A capillary column is wound on a light round basket that hangs under the lid of an oven. Design what it hangs from. The user must be able to lift the basket on and off with one hand and no tools. It stays put while the lid tilts 31.5°, front upward, and in the draught of the oven's fan at 350 °C.

Take the roof plate's underside and the line of its two fixing screws as datums.
- Screws: M4, 22.2 mm either side of the centreline.
- Basket: two hoops of 2 mm wire, 61 mm radius to the wire's centre. The rear hoop is 21 mm behind the screws, with its centre 106 mm below the roof. The front one is 46 mm further forward.
- Weight with column: up to 2 N.
- A plate stands 46 mm behind the screws; the oven's floor is 212 mm down.

Yearly need: 1,500.

Two newtons need very little metal, and anything bulky would block the air. A single 2 mm stainless 304 wire, bent to a long U, is enough and stands the heat.

The legs are 38 mm apart and hang just behind the rear hoop. About 50 mm below the roof each leg kinks forward and up at 40°, which makes a pair of hooks. The hoop drops into both, so the basket can't turn sideways, and it comes off by lifting it over them. Below the hooks the U runs on to a round bow near the bottom of the hoop. The basket leans on it, and leans harder as the lid tilts.

At the top the wire runs forward along the roof and curls round the screws with a 4.4 mm inside diameter, so no eyes have to be welded. The load is greatest with the lid tilted, as the basket's centre lies 25 mm in front of the legs and 105 mm below their top bend. Each leg then sees 1 N × (25 cos 31.5° + 105 sin 31.5°) = 76 N·mm over 0.785 mm³, or 97 MPa.

The part in OpenSCAD (millimetres):

```openscad
// Hanger. The roof's underside is at z = 372 and the line of the screws at
// y = 105; y runs to the rear and z up.

$fn = 96;

X = [1, 0, 0];
Y = [0, 1, 0];
SIDES = [1, -1];
ROOF = 372;
BASKET_Y = [80, 126];
HANGER_X = 19;
HOOK_R = 3.2;
HANGER_SCREWS = [for (s = SIDES) [s * (HANGER_X + HOOK_R), 105]];
// the hanger's hooks, under the basket's rear rim
KINK_Z = 319.6;
KINK_L = 9.7;
KINK_ANGLE = 40;

d = 2;
bend_r = 2;

function unit(v) = v / norm(v);

// The wire's outline at p, square to the direction t, with its first point towards u.
function ring(p, t, u) =
    let (v = cross(t, u))
    [for (k = [0 : $fn - 1])
        let (a = 360 * k / $fn)
        p + d / 2 * (u * cos(a) + v * sin(a))];

// Outlines along an arc that leaves p in the direction t and turns towards n.
function arc(p, t, n, r, angle, u) =
    let (b = cross(t, n), steps = ceil($fn * angle / 360))
    [for (i = [0 : steps])
        let (a = angle * i / steps)
        ring(p + r * (t * sin(a) + n * (1 - cos(a))),
             t * cos(a) + n * sin(a),
             b * (u * b) + (n * cos(a) - t * sin(a)) * (u * n))];

// Outlines round the corner q of a leg, on the way from p0 to p1.
function bend(p0, q, p1) =
    let (
        t = unit(q - p0),
        s = unit(p1 - q),
        angle = acos(t * s),
        n = unit(s - t * (t * s))
    )
    arc(q - t * bend_r * tan(angle / 2), t, n, bend_r, angle, X);

// A long U whose ends run along the roof and round two screws. The basket's
// rear rim hangs in a kink of each leg, and leans on the bow.
function hanger_half() =
    let (
        back = BASKET_Y[1] + 2,
        eye = HANGER_SCREWS[0][1],
        z = ROOF - 1,
        side = X * HANGER_X,
        kink = [0, back, KINK_Z],
        bow = [0, back, 209],
        crest = kink - [0, cos(KINK_ANGLE), -sin(KINK_ANGLE)] * KINK_L,
        top = [0, back, z],
        end = [0, eye, z],
        down = unit(bow - crest)
    )
    concat(
        arc(bow + down * HANGER_X, X, -down, HANGER_X, 90, down),
        bend(side + bow, side + crest, side + kink),
        bend(side + crest, side + kink, side + top),
        bend(side + kink, side + top, side + end),
        arc(side + end, -Y, X, HOOK_R, 180, X),
        [ring([HANGER_X + 2 * HOOK_R, eye + 5, z], Y, -X)]
    );

module skin(rings) {
    n = len(rings[0]);
    last = len(rings) - 1;
    polyhedron(
        points = [for (r = rings) for (p = r) p],
        faces = concat(
            [[for (k = [0 : n - 1]) k]],
            [for (i = [0 : last - 1]) for (k = [0 : n - 1])
                let (a = i * n + k, b = i * n + (k + 1) % n)
                each [[a, a + n, b + n], [a, b + n, b]]],
            [[for (k = [n - 1 : -1 : 0]) last * n + k]]
        ),
        convexity = 6
    );
}

module hanger() {
    half = hanger_half();
    other_half = [for (i = [len(half) - 1 : -1 : 1])
        [for (p = half[i]) [-p[0], p[1], p[2]]]];
    skin(concat(other_half, half));
}

hanger();
```
